- Covers the live nickel on a broad face of a shrink-wrapped battery. Up to 42 V stands between plates on one face.
- Datum: centre of the face. Metal reaches 104.9 mm down, 89.9 mm up and 41.4 mm sideways, where solder tabs fold over the edge.
- It lies on the lips of a plastic cell holder. They stand 1.3 mm above the nickel and, on one of the faces, 0.5 mm above two copper bars.
- Soft foam and a stiff board are stuck on over it. A strap buckle of 40 x 30 mm presses on them with 50 N and may push the cover down onto the metal.
- The finished pack measures 89.6 x 216.5 mm across this face, and its edges are rounded to 2.5 mm.
- Each pack has two such faces, so 60,000 are needed a year.

Under the buckle this sheet may touch the metal, so it must resist edges as well as voltage. Vulcanised fibre, known as fish paper, is tough and insulating at 0.25 mm. An adhesive back holds it on the holder's lips while the foam and board go on.

The sheet is 84.6 x 211.5 mm, the flat part of the face: 89.6 and 216.5 mm less 2.5 mm at each edge. It stays inside the rounded edges and still covers all the metal, with 0.85 mm to spare below the lowest strip and 0.9 mm beyond the folded tabs.

It has no holes, because no wire passes through the face. The corners are rounded to 1 mm. A flat outline like this needs only a steel-rule die.

The model, in build123d:

```python
"""Face insulator."""

from build123d import *

ROWS, COLUMNS, PITCH = 10, 4, 20.2
CELL_L = 65
POCKET_D = 18.6
HOLDER_WALL = 1.2
LIP = 1.5
HOLDER_W = (COLUMNS - 1) * PITCH + POCKET_D + 2 * HOLDER_WALL
HOLDER_H = (ROWS - 1) * PITCH + POCKET_D + 2 * HOLDER_WALL
PAPER, PAD, SIDE_FOAM, LAMINATE, TAPE, INNER_FILM, OUTER_FILM = 0.25, 1, 3, 0.5, 0.15, 0.15, 0.2
CORNER_R = 1
EDGE_R = 2.5
BAY_H = 11
W = HOLDER_W + 2 * (SIDE_FOAM + LAMINATE + TAPE + INNER_FILM + OUTER_FILM)
D = CELL_L + 2 * (PAPER + LIP + PAPER + PAD + LAMINATE + TAPE + INNER_FILM + OUTER_FILM)
H = PAD + HOLDER_H + BAY_H + 2 * (LAMINATE + INNER_FILM + OUTER_FILM)
FLAT_W, FLAT_D, FLAT_H = (size - 2 * EDGE_R for size in (W, D, H))
length = FLAT_W
width = FLAT_H
thickness = PAPER

with BuildPart() as part:
    with BuildSketch():
        RectangleRounded(length, width, CORNER_R)
    extrude(amount=thickness)

result = part.part
```
